A contactor must stay open when its cabinet is knocked. Two permanent magnets, one above and one below the plunger, help its springs, and this part leads each magnet's flux to the rear armature. Millimetres: y from the plunger's axis, z forward from the contactor's back.
- Magnet: 32 wide, 14 high (z = 20.5 to 34.5), inner face at y = 20.5.
- Coil: reaches y = 19.1; its former's rear face is at z = 18.7.
- Armature: 22 wide, reaching y = 19; front face at z = 16.9 when open. It moves away rearward and must never touch this part.
- Plunger: 12 across; keep at least 1 clear, so that flux does not jump straight to it.
- Ribs either side leave 33.2 in width.
- The pair should add about 3 N of hold, but a modest coil current must be able to cancel it.

Only 1.4 mm is free between coil and magnet, and 1.8 mm between armature and coil former. Thin sheet bent to an L fits both. I use 1 mm DC01, stamped, bent and zinc plated, 33 mm wide.

One leg lies between magnet and coil and covers the magnet's full height. The other points toward the plunger and ends 7.5 mm from the axis, 1.5 mm clear of it. It faces the armature over 22 x 11.5 mm = 253 mm², with 0.8 mm of air when the contactor is open.

The thin section also limits the hold. Steel saturates near 1.8 T, so 33 mm² passes at most 0.06 mWb. Over 253 mm² that is 0.23 T and about 5.5 N per yoke. The real pull across the air is lower and has to be measured against the 3 N.

CAD program (build123d, mm):

```python
"""Inner yoke, as it sits above the plunger.

The origin is at y = 19.5, z = 17.7 in the contactor: y = 0 is the coil side of the magnet's leg, z = 0 the face toward the armature.
"""

from build123d import *

YOKE_W = 33
INNER_T = 1
INNER_REACH = 12
CUT = Mode.SUBTRACT


def both(half):
    return -half, half


INNER_YOKE = dict(t=INNER_T, radius=0.6, width=YOKE_W, path=[(-INNER_REACH, 0), (INNER_T / 2, 0), (INNER_T / 2, 16.5)])


def box(x, y, z, mode=Mode.ADD):
    """A block between three spans."""
    with Locations((x[0], y[0], z[0])):
        return Box(x[1] - x[0], y[1] - y[0], z[1] - z[0], align=Align.MIN, mode=mode)


def strip(t, radius, path, width=20, plan=None, corner=0, unbent=None):
    """Sheet bent along a path, with the underside of its flat on z = 0; unbent: the spans of what stays flat beside a bend."""
    with BuildSketch(Plane.YZ.shift_origin((0, 0, t / 2))) as section:
        with BuildLine():
            FilletPolyline(*path, radius=radius + t / 2) if len(path) > 2 else Line(*path)
        trace(line_width=t)
    extrude(section.sketch, width / 2, both=True)
    if unbent:
        box(*unbent, both(40), CUT)
        box(*unbent, (0, t))
    if plan:
        with BuildSketch() as outline:
            Polygon(*plan, align=None)
            if corner:
                fillet(outline.vertices(), corner)
        extrude(outline.sketch, 40, both=True, mode=Mode.INTERSECT)


with BuildPart() as yoke:
    strip(**INNER_YOKE)

result = yoke.part
```
